Razors slit the film in our machine. Each lies flat on the side of an aluminium holder, and your part presses it there. Razors are changed often, by hand.

The razor is 43 mm long, 22 mm wide and 0.3 mm thick. Take its middle as datum. The cutting edge is 11 mm in front. Two M4 threads in the holder lie behind razor holes 12.5 mm above and below the datum.

The edge dips into a groove of a 100 mm roller, whose axis is 58.5 mm in front of the datum and 27.2 mm below it. Only the razor may enter the groove.

Film that tears and catches on one razor can pull with the full web tension, 200 N. The place is dry and indoors. Seven razors a machine and 40 machines make 280 pieces a year.

A razor 0.3 mm thick needs support close to its edge, but the support must stay off the roller. The clamp is a flat plate of S235, 40 x 16 mm and 3 mm thick, ten times the razor's thickness.

It reaches 6 mm in front of the holes, so 5 mm of razor stands free. At its nearest corner it clears the roller by 3.4 mm. Behind the holes it reaches 10 mm, nearly to the razor's back.

Two 4.5 mm holes, 25 mm apart, let M4 screws through to the holder. With two screws the clamp can't turn when torn film pulls on the razor.

The outline and holes are laser cut in one go. The corners are rounded to 3 mm and the plate is tumbled, because fingers handle it at every change of razor. It is then blackened.

The part in FreeCAD (millimetres):

```python
"""Blade clamp. The datum, the razor's middle, is at RAZOR_AT; x points to the cutting edge and y down. The razor lies against the face at z = 0."""

import FreeCAD as App
import Part
from FreeCAD import Vector

CLEAR = {3: 3.2, 4: 4.5, 5: 5.5, 6: 6.6, 8: 9, 10: 11, 12: 13.5, 16: 17.5, 20: 22}  # clearance holes


def row_of(count, pitch, middle=0):
    return [middle + (k - (count - 1) / 2) * pitch for k in range(count)]


CLAMP_T = 3
RAZOR_AT = (53, -29.5)
RAZOR_HOLES = [(RAZOR_AT[0], v) for v in row_of(2, 25, RAZOR_AT[1])]


def make_blade_clamp():
    clamp = Part.makeBox(59 - 43, 40, CLAMP_T, Vector(43, RAZOR_AT[1] - 40 / 2, 0))
    corners = [e for e in clamp.Edges if e.BoundBox.ZLength > CLAMP_T / 2]
    clamp = clamp.makeFillet(3, corners)
    holes = [Part.makeCylinder(CLEAR[4] / 2, CLAMP_T + 2, Vector(x, y, -1)) for x, y in RAZOR_HOLES]
    return clamp.cut(holes)


result = make_blade_clamp()
Part.show(result)
```
